A small drone camera needs a clear window that keeps dust and fingers off its lens without changing the picture.

Use the seat's face as datum. The recess is 6.1 mm across and 0.6 mm deep, inside a collar on the floor of a wider pocket. The camera's front face, which the window must not pass, lies 1.7 mm in front of the seat. The seat is a flat ring round a 4.7 mm hole. The lens looks through that hole: its opening is 2.6 mm wide, lies 0.3 mm behind the seat and sees 70° across.

The window stays in for life and carries no load beyond wiping and the odd scrape when the aircraft tips on its nose. It works from 0 to 40 °C. We need 100,000 a year.

A curved face would act as a lens, so the window is plane on both sides wherever the camera looks through. At 35° off axis, light bends to about 23° inside acrylic. The view is then 2.6 + 2 x 0.3 x 0.70 + 2 x 1.1 x 0.42 = 3.9 mm wide at the outer face, and the flat is 4.4 mm.

Acrylic is clear and moulds well in polished steel, so the faces need no later polishing.

The disc is 6.0 mm across, with 0.1 mm of play in its recess. It leaves a ring 0.65 mm wide on the seat for glue, outside the view. The pane is 1.1 mm thick. A ring round it rises to 1.4 mm and takes a scrape before the pane does, yet stays 0.3 mm below the camera's face.

CAD program (build123d, mm):

```python
"""Large lens window. A flat pane in a raised ring. Both faces are plane where the camera looks through, so it has no power of its own."""

from build123d import *

LENS_LARGE = ((0, -4.6), 6)
PANE_T, PANE_D = 1.1, 4.4  # the flat middle of the large window, which takes in the camera's 70 degrees

r = LENS_LARGE[1] / 2
with BuildPart() as glass:
    with BuildSketch(Plane.XZ):
        Polygon((0, 0), (r, 0), (r, PANE_T + 0.1), (r - 0.4, PANE_T + 0.3), (PANE_D / 2, PANE_T), (0, PANE_T), align=None)
    revolve()

result = glass.part
```
